Floor of a grab's fixed rotator housing, on the slewing ring. Datum: rotation axis, ring's top face, x forward.

- Ring: 420 mm across, 350 mm bore, M12 threads on a 394 mm circle every 9° from x, except 45, 54, 126, 135° and their opposites.
- Four 20 mm housing walls stand on it: y 134 to 154, x 48 to 180, each way.
- Motor pedestal at x −97.5: spigot 89.9 mm, 24 mm long; four M10 screws at ±16, ±57 from its centre. Its pinion meshes with the ring.
- A fixed 76 mm spindle on the axis, lowered in from above. Its O-ring, 82.5 mm outside in its groove, must seal here against rain, 11 mm up.
- A fork held by M10 screws at x 64, y ±30.

It carries a 53 kN m tilting moment and about 20 kN from the pinion, outdoors. We need 120 a year.

Everything here hangs on position: the 97.5 mm from axis to pedestal sets the gear mesh. The foot is therefore laser-cut from 25 mm S355, welded to the walls, and only then machined, with ring seat, pedestal bore and bolt circle in one setting.

A recess 2 mm deep leaves a 349.8 mm pilot that centres the ring. Under the 32 screws 23 mm of plate remains, and the M10 threads run right through.

The walls' outer corners lie 237 mm from the axis, outside the 436 mm disc. Two ears, 392 mm long, reach out under them and leave room for the welds.

The spindle's bore is 80 mm. Its top 7 mm opens to 83.5 mm, wider than the free O-ring, so the ring is squeezed in gradually and not cut. Between this taper and the 90 mm pedestal bore 10.8 mm of plate is left.

The part in CadQuery (millimetres):

```python
"""Housing foot. z = 0 is the pilot's underside, 2 mm below the ring's top face."""

import math
import cadquery as cq

SIDES = (-1, 1)
M10_D = 10
M12_CLEAR = 13.5


def polar(radius, angle):
    return (radius * math.cos(math.radians(angle)), radius * math.sin(math.radians(angle)))


PILOT_H, PILOT_PLAY, SEAT_W = 2, 0.2, 50  # the faced seats of the ring
RING_GAP = 3
TRACK_D = 347
OUTER_PCD = 394
OUTER_SEAT_D = TRACK_D + RING_GAP - PILOT_PLAY
OUTER_BOLTS = [polar(OUTER_PCD / 2, 9 * k) for k in range(40) if k % 20 not in (5, 6, 14, 15)]  # none at the walls and their welds
FOOT_D, FOOT_T, EAR_X, EAR_Y, EAR_W = 436, 25, 196, 172, 48
MODULE = 5
PINION_TEETH = 13
RING_TEETH = 52
MOTOR_X = -MODULE * (RING_TEETH - PINION_TEETH) / 2
PEDESTAL_SPIGOT_D = 90
PEDESTAL_BOLTS = [(end * 16, side * 57) for side in SIDES for end in SIDES]
SWIVEL_SEAT_D = 80
WEATHER_LEAD_L, WEATHER_LEAD_ANGLE = 7, 14  # the taper that leads that O-ring into the housing foot
WEATHER_MOUTH_D = SWIVEL_SEAT_D + 2 * WEATHER_LEAD_L * math.tan(math.radians(WEATHER_LEAD_ANGLE))
FORK_BOLTS = [(64, side * 30) for side in SIDES]
TAPPED_HOLES = [(MOTOR_X + x, y) for x, y in PEDESTAL_BOLTS] + FORK_BOLTS

ears = (
    cq.Workplane("XY")
    .pushPoints([(0, side * (EAR_Y - EAR_W / 2)) for side in SIDES])
    .rect(2 * EAR_X, EAR_W)
    .extrude(FOOT_T)
    .edges("|Z")
    .fillet(8)
)

# the outer ring's seat
seat = (
    cq.Workplane("XY")
    .circle(OUTER_SEAT_D / 2 + SEAT_W)
    .circle(OUTER_SEAT_D / 2)
    .extrude(PILOT_H)
)

weather_lead = (
    cq.Workplane("XZ")
    .polyline([
        (0, FOOT_T - WEATHER_LEAD_L),
        (SWIVEL_SEAT_D / 2, FOOT_T - WEATHER_LEAD_L),
        (WEATHER_MOUTH_D / 2, FOOT_T),
        (0, FOOT_T),
    ])
    .close()
    .revolve(360, (0, 0, 0), (0, 1, 0))
)

foot = (
    cq.Workplane("XY")
    .circle(FOOT_D / 2)
    .extrude(FOOT_T)
    .union(ears)
    .edges("|Z")
    .filter(lambda e: abs(math.hypot(e.Center().x, e.Center().y) - FOOT_D / 2) < 0.01 and abs(e.Center().y) > 1)
    .fillet(3)
    .cut(seat)
)

result = (
    foot.faces(">Z")
    .workplane(origin=(0, 0, FOOT_T))
    .pushPoints([(0, 0)])
    .hole(SWIVEL_SEAT_D)
    .pushPoints([(MOTOR_X, 0)])
    .hole(PEDESTAL_SPIGOT_D)
    .pushPoints(OUTER_BOLTS)
    .hole(M12_CLEAR)
    .pushPoints(TAPPED_HOLES)
    .hole(M10_D)
    .cut(weather_lead)
)
```
